- Job: close a hand hole in the flat steel deck over a robot's turret, and give the motor cables below it room to bow upward.
- The hole is 76 by 30 mm with rounded corners. Take its centre as the datum, x along its length.
- The deck is 4 mm thick and has two M4 threads at x = ±54, y = 0.
- Above the whole hole, 25 mm of height must stay free.
- Fitters lean on it and drop tools on it. The booth is dusty, and nothing may fall through onto the cables.
- No cable passes through the hood itself.
- Needed: 400 a year, by a maker with its own foundry.

A closed cap without seams is wanted. Folded sheet would need its corners welded, while a sand casting comes out closed from one small pattern, so I cast it in A356.

The shell is about 94 by 46 at its foot and 44 high, with walls of 4. Inside it is about 86 by 38 at the deck, so it clears the hole all round. One side of the roof slopes; over the hole's edge on that side there is still about 30 mm of height.

The walls lean by about 1 in 33, inside and out, so that pattern and core box draw. The top edges are rounded by 2.5.

A lug at each end, 14 wide and 6 thick, takes an M4 screw through a 4.5 hole. The foot is cast 3 mm long and faced in one cut across shell and lugs, so it sits on the deck without a gap. Then it is drilled and painted.

CAD program (CadQuery, mm):

```python
"""Cable hood."""

import math
import cadquery as cq

DRAFT = 1.5
STOCK = 3  # machining stock on castings
CLEAR = {3: 3.4, 4: 4.5, 5: 5.5, 6: 6.6, 8: 9, 10: 11, 12: 13.5, 16: 18}


def oblong(z, u0, v0, u1, v1, r):
    return (
        cq.Workplane("XY", origin=(0, 0, z))
        .moveTo(u0 + r, v0)
        .lineTo(u1 - r, v0)
        .tangentArcPoint((u1, v0 + r), relative=False)
        .lineTo(u1, v1 - r)
        .tangentArcPoint((u1 - r, v1), relative=False)
        .lineTo(u0 + r, v1)
        .tangentArcPoint((u0, v1 - r), relative=False)
        .lineTo(u0, v0 + r)
        .tangentArcPoint((u0 + r, v0), relative=False)
        .wire()
        .val()
    )


HOOD_SCREWS, HOOD_LUG = [(54, 0), (-54, 0)], 6


def hood_form(wall):
    rows = ((-STOCK, 47, -23, 23), (30 - wall / 2, 46, -22, 22), (44 - wall, 45.5, -21.5, 6 + wall / 2))
    sections = [oblong(z, wall - x, y0 + wall, x - wall, y1 - wall, 4) for z, x, y0, y1 in rows]
    form = cq.Workplane(obj=cq.Solid.makeLoft(sections, True))
    return form.faces(">Z").edges().fillet(2.5)


def cable_hood_body():
    # a drafted boss: it has the outline at its top and widens to its foot
    height = HOOD_LUG + STOCK
    spread = height * math.tan(math.radians(DRAFT))
    lugs = (
        cq.Workplane("XY", origin=(0, 0, -STOCK))
        .slot2D(108 + 14 + 2 * spread, 14 + 2 * spread)
        .workplane(offset=height)
        .slot2D(108 + 14, 14)
        .loft(ruled=True)
    )
    return hood_form(0).union(lugs)


# joint face
facing = cq.Workplane("XY").box(128, 63, STOCK + 2, centered=(True, True, False)).translate((0, 0, -STOCK - 2))

# screw holes
screw_holes = (
    cq.Workplane("XY", origin=(0, 0, -0.5))
    .pushPoints(HOOD_SCREWS)
    .circle(CLEAR[4] / 2)
    .extrude(HOOD_LUG + 1.5)
)

hood = cable_hood_body().cut(hood_form(4)).cut(facing).cut(screw_holes)

result = hood
```
